This wall closes the front of a low vehicle's sheet-metal body, below the slot through which a sensor looks out. Positions count from the vehicle's centreline and from the floor.

- The side walls' 45° corners end on either side. Their outer edges are 594 mm apart and their inner edges 591.2 mm.
- The body's lower edge is at 39 mm. A flat shelf meets the wall behind its top, with its upper face at 177 mm.
- Two recessed button pockets sit behind the wall at 181 mm either side, 138 mm up. Each is a round-ended rim, 160 × 50 mm inside and 2 mm thick.
- A bumper's rail runs across at 53 mm, held by M3 screws at 87 and 261 mm either side. The screws go in from outside, when the back can't be reached.
- Painted, indoor use. 300 a year.

With the corners already on the side walls, the front can be a flat sheet: 2 mm DC01, laser-cut, 591 × 138 mm. The width leaves 0.1 mm a side to the corners' inner edges. The open V outside that edge takes the weld, which can then be ground smooth.

The wall runs from 39 to 177 mm, so its top is flush with the shelf and nothing stands up in front of the sensor. Two round-ended openings, 160 × 50 mm, match the inside of the pocket rims. The rims' 2 mm edges therefore butt against the back of the sheet and can be welded there out of sight. Above each opening 14 mm of sheet remains.

Four 4.2 mm holes take M3 clinch nuts for the bumper's rail. They are pressed in while the sheet is still flat and accessible, and hold their thread when the rail is changed later.

The model, in FreeCAD:

```python
"""Front wall."""

import FreeCAD as App
import Part
from FreeCAD import Vector

SKIN = 2
CLINCH = {3: (4.2, 6.3, 1.5), 4: (5.4, 7.9, 2)}
WIDTH = 700
CORNER = 53
CLEARANCE = 39
END_FACE = WIDTH - 2 * CORNER - 3  # between the corners of the side walls
SHELF_Z = 177
POCKET = (160, 50)
POCKET_Y = 181
POCKET_Z = 138
BUMPER_Z = 53
END_RAIL_SCREWS = (-261, -87, 87, 261)


def on(z, points):
    """Places on a face that looks up."""
    return [Vector(x, y, z) for x, y in points]


def holes(shape, places, d):
    drills = [
        Part.makeCylinder(d / 2, SKIN + 2, p + Vector(0, 0, 1), Vector(0, 0, -1))
        for p in places
    ]
    return shape.cut(drills)


def slot(x, y, length, width):
    r = width / 2
    s = length / 2 - r
    z = -SKIN - 1
    a = Vector(x - s, y - r, z)
    b = Vector(x + s, y - r, z)
    c = Vector(x + s, y + r, z)
    d = Vector(x - s, y + r, z)
    wire = Part.Wire([
        Part.LineSegment(a, b).toShape(),
        Part.Arc(b, Vector(x + s + r, y, z), c).toShape(),
        Part.LineSegment(c, d).toShape(),
        Part.Arc(d, Vector(x - s - r, y, z), a).toShape(),
    ])
    return Part.Face(wire).extrude(Vector(0, 0, SKIN + 2))


def end_wall(top, pocket_y):
    """Lies flat, with its outside at z = 0 and y up from the floor."""
    plate = Part.makeBox(
        END_FACE, top - CLEARANCE, SKIN, Vector(-END_FACE / 2, CLEARANCE, -SKIN)
    )
    return plate.cut([slot(x, POCKET_Z, *POCKET) for x in (-pocket_y, pocket_y)])


wall = end_wall(SHELF_Z, POCKET_Y)
wall = holes(wall, on(0, [(x, BUMPER_Z) for x in END_RAIL_SCREWS]), CLINCH[3][0])

result = wall
Part.show(result)
```
